Please design the floor of the nose bay on our marking robot. A caster hangs below it; two radio modules sit on top and must stay out of the spray.

Datum: the steel bulkhead's front face, on the centreline.

- The bay ends at a front plate 234 mm ahead. Along it the deck's folded edge comes down to 3 mm above the floor and squeezes a foam tape stuck there. Its steel side walls stand 149 mm from the centreline at the bulkhead and 130.5 mm at the front.
- The caster's swivel axis is 162 mm ahead. Its 58 mm housing passes up through the floor, and its 104 x 84 mm flange is screwed up against the doubler from below.
- A 4 mm steel doubler under the floor holds four nuts, on 80 mm lengthwise by 60 mm. Their 12.7 mm bodies stand 5.5 mm above the doubler.
- Modules take M4 screws at 35 and 97 mm ahead, 86 mm right, and at 41 and 91 mm ahead, 86 mm left.

A step in the road pushes the caster's axle back with 650 N, 139.5 mm under the floor. 200 a year.

The 650 N blow brings about 91 N m to floor level. That is work for the doubler and whatever stiffens it; the floor ties them to the side walls and closes the bay. So it is a flat 1.5 mm sheet of S235, laser-cut and welded to its steel neighbours.

Its outline follows the tapering walls, 298 mm wide at the bulkhead and 261 mm at the front, and stops 0.5 mm short of the front plate; the foam tape keeps spray from that slit out of the bay. A 60 mm hole clears the swivel housing by 1 mm all round, and the housing's flange covers that gap from below. Four 14 mm windows let the nut bodies through, so the floor lies flat on the doubler. Four 5.4 mm holes take pressed-in M4 nuts, and the modules can be unscrewed from above.

Thin sheet around those windows is the weak spot. It may yield locally under the full blow, so the first welded body needs a proof load.

The model, in FreeCAD:

```python
"""Nose floor. x forward, y left, origin on the ground under the robot's drive axle: the bulkhead's front face is at x = 290, the floor's top at z = 236."""

from math import cos, radians, tan
import FreeCAD as App
import Part
from FreeCAD import Vector

SIDES = (1, -1)  # left, right
SHEET, THIN, DECK_T = 2, 1.5, 2.5  # a bend's inside radius is the sheet's thickness
CLINCH = {4: (5.4, 7.9, 2)}  # shank, body, height
BULKHEAD_X = 288
SLOT_PLAY = 0.5
NOSE_FLOOR_Z = 236
NOSE_X = 524
NOSE_HALF = 135
TAPER = 4.5
SWIVEL_X = 452
SWIVEL_BOLTS = (80, 60)
SWIVEL_BOSS = 58
NUT_WINDOW_D = 14
EAR_REACH = 7
UNITS = {  # case sizes, and where each stands
    "Modem": ((48, 36, 16), [(356, -86, NOSE_FLOOR_Z)]),
    "Remote receiver": ((36, 24, 12), [(356, 86, NOSE_FLOOR_Z)]),
}


def mirrored(half):
    """The corners of a shape that is symmetric about its first axis."""
    return [*half, *[(x, -y) for x, y in reversed(half)]]


def slab(corners, z, thickness):
    points = [Vector(x, y, z) for x, y in corners]
    return Part.Face(Part.makePolygon([*points, points[0]])).extrude(Vector(0, 0, thickness))


def pierce(shape, spots, diameter, reach=14):
    return shape.cut([Part.makeCylinder(diameter / 2, 2 * reach, Vector(x, y, NOSE_FLOOR_Z - reach)) for x, y in spots])


def deck_edge(x):
    return NOSE_HALF + (NOSE_X - x) * tan(radians(TAPER))


def ears(name):
    (length, _, _), stands = UNITS[name]
    return [(x + s * (length / 2 + EAR_REACH), y) for x, y, _ in stands for s in SIDES]


def half(x):
    return x, deck_edge(x) - (DECK_T + SHEET) / cos(radians(TAPER))


SWIVEL_HOLES = [(SWIVEL_X + a * SWIVEL_BOLTS[0] / 2, b * SWIVEL_BOLTS[1] / 2) for a in SIDES for b in SIDES]

floor = slab(mirrored([half(BULKHEAD_X + SHEET), half(NOSE_X - SLOT_PLAY)]), NOSE_FLOOR_Z - THIN, THIN)
floor = pierce(floor, [(SWIVEL_X, 0)], SWIVEL_BOSS + 2)
floor = pierce(floor, SWIVEL_HOLES, NUT_WINDOW_D)
floor = pierce(floor, ears("Modem") + ears("Remote receiver"), CLINCH[4][0])

result = floor
Part.show(result)
```
